Half of a toy robot's shin, facing away from the other leg. All mm; datum is the floor under the knee axis, in the joint plane; u back, v up, w outward (−Z).

- Knee (0, 97): thigh pin 4.6 to 5.0, its shoulder at w = 8.75; thigh cheek of radius 8 from w = 8.85. Swing ±15°.
- Link eye at (11, 87): w ±3.5, bore 5.0, pull or push up to 120 N.
- Ankle (16, 38): foot pin 4.6 to 5.0, lug face at w = 20.2. The foot's heel may rise 10°; its top is at v = 30 behind u = 27.1.
- The foot's top is open from u = −17.3 to −6.9 and from w = −7.3 to 13.3; the shin should fill the view there.
- Inner half: 4.75 sockets at (−6.8, 45) and (19, 66), floors w = 0, and at (11, 87), floor w = −4.4.
- Two 0.9 wires pass from ankle to knee.
- Yearly need: 100,000.

Three pivots and a wire route meet in this shell, so I mould it in ABS with 1.8 mm walls and lay everything in from the open side.

The knee becomes a narrow block, 8.6 mm to this side, with a 5.2 mm bore. The link turns on a 4.6 mm post that ends in the inner half's socket. Held on both sides of the eye, it sees about 120 × 7.2/8/10 = 11 MPa. A shoulder at w = 3.6 leaves the eye 0.1 mm.

At the ankle a 12.4 mm collar reaches w = 20.1, just short of the foot's lug, round a 5.3 mm bore. A small stop behind it sits 2.3 mm above the foot's top and meets it at about 10°. An instep piece reaches down into the foot's opening. It runs out to w = 13 and fills the view but for a gap of 0.3 mm at its end; if it ended at w = 7, 13.3 − 7 = 6.3 mm of the opening's width would stay open in front of the shin. The shin's front curves back toward the outside, so the instep's back edge lies at u = −10, deep enough to join it over the whole width.

Notches at ankle and knee pass the wires. Three bosses take the screws. Two scoops, 0.6 mm deep, and a line decorate the outside.

The part in build123d (millimetres):

```python
"""Right shin outer."""

import math
from functools import cache
from build123d import *

WALL = 1.8
DRAFT = 1
PIN_DRAFT = 0.6
SHUT_DRAFT = 3  # on the edges of windows, along which core and cavity shut on each other
PLAY = 0.25
LINE_W, LINE_DEPTH = 0.7, 0.4  # engraved panel lines
FAR = 60  # past any moulding
SCREW_L = 8
PILOT_D = 1.8
BOSS_D = 4.6
TUBE_D = 7.2
SPIGOT_H = 0.8
HIP_Z = 146
THIGH_L = 49
KNEE_Z = HIP_Z - THIGH_L
LEG_X, FOOT_X = 31, 34
ANKLE = (16, 38)  # behind the knee, above the floor
LINK_OFFSET = (11, -10)
LINK_SECTION = (5, 7)
KNEE_R, KNEE_GAP, KNEE_BLOCK_R, KNEE_BLOCK_HALF = 8, 3.3, 10.5, 8.6
SHIN_ROWS = [(26, -11, 24, -12.5, 18.5, 0.95, 0.95), (40, -12.5, 25.5, -13, 19.3, 0.95, 0.95), (54, -13.2, 28, -14.4, 19.8, 0.92, 0.92), (68, -14, 27, -15.6, 18.6, 0.92, 0.9),
             (82, -14.8, 22.5, -16.6, 16.6, 0.95, 0.95), (98, -14.8, 19, -16.7, 15.6, 0.98, 0.98)]
CALF_ROUND = 0.8
SHIN_SIDE = [(-30, 37.9), (6.5, 37.9, 2), (10, 31.4, 2), (40, 31.4), (40, KNEE_Z - KNEE_GAP), (-30, KNEE_Z - KNEE_GAP)]
SHIN_SCREWS = [(-6.8, 45), (19, 66)]
HEEL_STOP = [(22, 32.3), (29, 32.3), (29, 34.3), (22, 38)]
SHIN_SCOOPS, SCOOP_DEPTH = [[(-9.5, 74.5, 2.5), (-2, 74.5, 4), (7.5, 63.5, 0.6), (-9.5, 63.5, 4.5)], [(-10, 47.5, 2), (2, 47.5, 4), (11, 56.5, 0.6), (-9, 56.5, 5.5)]], 0.6
SHIN_LINE = [(9, 78), (14, 72), (17, 62), (17, 52)]
INSTEP = [(-10, 54.8), (-13.1, 50), (-14, 42, 15), (-16.3, 36), (-15.8, 33), (-12.6, 33), (-10, 39)]  # its back edge lies inside the shin's curved front
INSTEP_W = (-7, 13)  # fills the foot's opening, whose middle lies further out than the shin's parting plane
ANKLE_HALF = 17.2


def tan(degrees):
    return math.tan(math.radians(degrees))


def rect(u0, u1, v0, v1, r=0):
    return [(u0, v0, r), (u1, v0, r), (u1, v1, r), (u0, v1, r)]


def outline(corners, w=0, inset=0):
    """A closed outline through corners (u, v) or (u, v, radius) at height w, drawn in by inset."""
    points = [Vector(c[0], c[1], w) for c in corners]
    turn = math.copysign(1, sum(a.cross(b).Z for a, b in zip(points, points[1:] + points[:1])))
    ends = []
    for k, corner in enumerate(corners):
        a, b = (points[k] - points[k - 1]).normalized(), (points[(k + 1) % len(points)] - points[k]).normalized()
        p = points[k] + Vector(-a.Y - b.Y, a.X + b.X) * (turn * inset / (1 + a.dot(b)))
        if len(corner) > 2 and corner[2]:
            r, half = max(corner[2] - inset * math.copysign(1, turn * a.cross(b).Z), 0.2), math.acos(a.dot(b)) / 2
            ends.append((p - a * r * math.tan(half), p + (b - a).normalized() * r * (1 / math.cos(half) - 1), p + b * r * math.tan(half)))
        else:
            ends.append((p,))
    edges = []
    for here, there in zip(ends, ends[1:] + ends[:1]):
        edges += [Edge.make_three_point_arc(*here)] if len(here) == 3 else []
        edges.append(Edge.make_line(here[-1], there[0]))
    return Wire(edges)


def stack(corners, *levels):
    """The outline lofted through levels (w, inset)."""
    return Solid.make_loft([outline(corners, w, inset) for w, inset in levels], ruled=True)


def prism(corners, w0, w1, inset=0, draft=DRAFT):
    """The outline at w0, narrowing toward w1 by the draft; a negative draft widens it."""
    return stack(corners, (w0, inset), (w1, inset + abs(w1 - w0) * tan(draft)))


def slab(corners, half, inset=0, draft=DRAFT):
    """The outline on the parting plane, drafted to both sides."""
    lean = inset + half * tan(draft)
    return stack(corners, (-half, lean), (0, inset), (half, lean))


def rim_window(corners, half, inset=0):
    """A window in the rims of two halves. Its edges lean enough for the steel that forms it to shut on the cavity."""
    return slab(corners, half, inset, SHUT_DRAFT)


def turned(profile, u=0, v=0):
    """A profile (radius, w) revolved about the pull, standing at u, v."""
    return Pos(u, v) * Solid.revolve(Face(Wire.make_polygon([(r, 0, w) for r, w in profile])), 360, Axis.Z)


def peg(at, d, w0, w1, draft=PIN_DRAFT):
    """Diameter d at w0, narrowing toward w1 by the draft; a negative draft widens it."""
    return turned([(0, w0), (d / 2, w0), (d / 2 - abs(w1 - w0) * tan(draft), w1), (0, w1)], *at)


def stroke(points, w0, w1, width=LINE_W):
    """A thin upright band along a smooth line."""
    path = Edge.make_spline([Vector(u, v, w0) for u, v in points])
    spots = [k / (2 * len(points)) for k in range(2 * len(points) + 1)]
    left, right = ([path @ t + (path % t).cross(Vector(0, 0, way * width / 2)) for t in spots] for way in (1, -1))
    rim = Wire([Edge.make_spline(left), Edge.make_line(left[-1], right[-1]), Edge.make_spline(right[::-1]), Edge.make_line(right[0], left[0])])
    return Solid.extrude(Face(rim), (0, 0, w1 - w0))


def beyond(side, w=0):
    """All that lies past the parting plane, seen from the half on that side."""
    return Solid.make_box(800, 800, 2 * FAR, Plane((-400, -400, w - 2 * FAR * (side > 0))))


def blended(rows, count):
    """Rows at even steps, on curves that pass through the given ones and never overshoot them."""
    steps = [math.hypot(b[0] - a[0], max(abs(q - p) for p, q in zip(a[1:5], b[1:5]))) for a, b in zip(rows, rows[1:])]
    rates = [[(q - p) / h for p, q in zip(a, b)] for a, b, h in zip(rows, rows[1:], steps)]
    slopes = [rates[0], *([2 * p * q / (p + q) if p * q > 0 else 0 for p, q in zip(a, b)] for a, b in zip(rates, rates[1:])), rates[-1]]
    out = []
    for i in range(count):
        s, k = i * sum(steps) / (count - 1), 0
        while k < len(steps) - 1 and s > steps[k]:
            s, k = s - steps[k], k + 1
        t, h = s / steps[k], steps[k]
        out.append([(1 + 2 * t) * (1 - t) ** 2 * a + t * (1 - t) ** 2 * h * p + t * t * (3 - 2 * t) * b + t * t * (t - 1) * h * q
                    for a, b, p, q in zip(rows[k], rows[k + 1], slopes[k], slopes[k + 1])])
    return out


def inside_of(rows, wall, count, open_start):
    """Even rows of the surface that lies wall under that of the given rows (over it, if wall is negative)."""
    fine, out = blended(rows, 500), []
    first, last = rows[0][0] + (-0.5 * abs(wall) if open_start else wall), rows[-1][0] - wall
    low, high = (max, min) if wall > 0 else (min, max)
    for row in blended(rows, 24) if wall else ():
        v = first + (last - first) * (row[0] - rows[0][0]) / (rows[-1][0] - rows[0][0])
        near = [(r, math.copysign(math.sqrt(max(wall**2 - (r[0] - v) ** 2, 0)), wall)) for r in fine if abs(r[0] - v) <= abs(wall) + 1e-6]
        out.append([v, *(low(r[i] + d for r, d in near) if i % 2 else high(r[i] - d for r, d in near) for i in range(1, 5)), *row[5:]])
    return blended(out or rows, count)


def section(v, u0, u1, w0, w1, full0, full1, mid, lean, back):
    """The outline across a body at v: a fullness of 0.55 gives an ellipse, 1 nearly a square. Both halves lean in from mid."""
    edges = []
    for high, full in ((w1 - mid, full1), (w0 - mid, full0)):
        reach = (u1 - u0) / 2 - lean * abs(high)
        points = [Vector(u1, v, mid), Vector((u0 + u1) / 2, v, mid + high), Vector(u0, v, mid)]
        ways = [Vector(-lean * abs(high), 0, high) * (3 * full * back), Vector(-3 * full * reach, 0, 0), Vector(-lean * abs(high), 0, -high) * (3 * full)]
        edges.append(Edge.make_spline(points, ways, parameters=[0, 1, 2], scale=False))
    return Wire(edges)


def body(rows, wall=0, count=14, back=1):
    """A smooth solid along v through rows (v, u0, u1, w0, w1, fullness below and above), drafted from the parting plane."""
    rows = [(r[0], -r[1], *r[1:]) if len(r) == 6 else r for r in rows]
    return Solid.make_loft([section(*r, 0, tan(1.5 * DRAFT), back) for r in inside_of(rows, wall, count, False)])


def common(a, b):
    solids = (a & b).solids()
    return solids[0] if len(solids) == 1 else Compound(solids)


def engraved(skin_below, tools):
    """What the tools take from a surface, down to the one below it."""
    return [tool.cut(skin_below) for tool in tools]


def half_shell(form, room, side, fittings=()):
    """The half of a hollow body on that side, with its bosses and ribs left standing in the room."""
    void = room.fuse(beyond(side))
    return form.cut(void.cut(*fittings) if fittings else void)


def boss(at, meet, way=1):
    return peg(at, BOSS_D, meet, meet + way * 40, -PIN_DRAFT)


def pilot(at, meet, depth=SCREW_L - 0.5, way=1, d=PILOT_D):
    """The hole that a tapping screw cuts its thread in, with its lead-in."""
    r = d / 2
    return turned([(0, meet - way * 0.2), (r + 0.4, meet - way * 0.2), (r, meet + way * 0.3), (r - depth * tan(PIN_DRAFT), meet + way * depth), (0, meet + way * depth)], *at)


def pivot_meet(half):
    """Where the boss of a pivot post ends, if the link that turns on it is twice half wide."""
    return -half - 0.1 - SPIGOT_H


def pivot_bore_r(length):
    return (BOSS_D + PLAY) / 2 + length * tan(PIN_DRAFT)


@cache
def shin_skin(wall=0):
    return body(SHIN_ROWS, wall, 10, CALF_ROUND)


SHIN_KNEE = (0, KNEE_Z)
LINK_PIN, LINK_MEET = (LINK_OFFSET[0], KNEE_Z + LINK_OFFSET[1]), pivot_meet(LINK_SECTION[1] / 2)
FOOT_W = FOOT_X - LEG_X  # the foot's parting plane, seen from the shin's
SHIN_POSTS = [*[(at, 0) for at in SHIN_SCREWS], (LINK_PIN, LINK_MEET)]


def knee_block(wall=0):
    r, z = KNEE_BLOCK_R, KNEE_Z
    return slab([(-r, z - 8), (-r, z + r, r - 0.2), (2, z + r, 2.2), (6.8, z - 8)], KNEE_BLOCK_HALF - wall, wall)


def shin_form(side, wall=0):
    scallop = peg(SHIN_KNEE, 2 * (KNEE_R + 0.35 + wall), side * (KNEE_BLOCK_HALF - 0.05 - wall), side * 25, -DRAFT)
    return common(shin_skin(wall), slab(SHIN_SIDE, 25, wall, PIN_DRAFT)).cut(scallop).fuse(knee_block(wall))


def shin_notches():
    """The link's way out at the top, and the wires' ways at knee and ankle."""
    return [rim_window(rect(6.3, 16, KNEE_Z - 7, KNEE_Z), LINK_SECTION[1] / 2 + 0.6), rim_window(rect(-6.5, -2, KNEE_Z + 6, KNEE_Z + 14), 2), rim_window(rect(7, 12, 28, 38.6), 2)]


def shin_blank(side, fittings):
    """One half of the shin with its instep, heel stop, knee bearing and ankle collar."""
    collar_w = FOOT_W + side * (ANKLE_HALF - 0.1)
    skin_w = SHIN_ROWS[1][4 if side > 0 else 3]
    instep = stack(INSTEP, *[(w, abs(w) * tan(DRAFT)) for w in (INSTEP_W[0], 0, INSTEP_W[1])])
    form = shin_form(side).fuse(instep, slab(HEEL_STOP, 4), peg(ANKLE, 12.4, collar_w, skin_w - side * 6, -PIN_DRAFT))
    bore = 2 * pivot_bore_r(2 * KNEE_BLOCK_HALF if side > 0 else 3)
    ankle_bore = (BOSS_D if side > 0 else TUBE_D) + PLAY + 2 * (ANKLE_HALF + side * FOOT_W) * tan(PIN_DRAFT)
    bearings = [peg(SHIN_KNEE, bore + 3, side * 4, side * 12, -DRAFT), peg(ANKLE, ankle_bore + 3, skin_w - side * 5, side * 25, -DRAFT)]
    shin = half_shell(form, shin_form(side, WALL), side, [*fittings, *bearings])
    return shin.cut(*shin_notches(), peg(SHIN_KNEE, bore, side * 2, side * 12, 0), peg(ANKLE, ankle_bore, side * 4, side * 25, 0))


def make_left_shin_outer():
    with BuildPart() as shin:
        add(shin_blank(1, [*[boss(*post) for post in SHIN_POSTS], peg(LINK_PIN, TUBE_D - 0.4, LINK_SECTION[1] / 2 + 0.1, 20, -PIN_DRAFT)]))
        add([pilot(at, meet, 15 - meet * 0.6) for at, meet in SHIN_POSTS], mode=Mode.SUBTRACT)
        add(engraved(shin_skin(SCOOP_DEPTH), [prism(scoop, 6, 25, 0, -DRAFT) for scoop in SHIN_SCOOPS]), mode=Mode.SUBTRACT)
        add(engraved(shin_skin(LINE_DEPTH), [stroke(SHIN_LINE, 6, 25, 1.3 * LINE_W)]), mode=Mode.SUBTRACT)
    return shin.part


result = mirror(make_left_shin_outer(), Plane.XY)
```
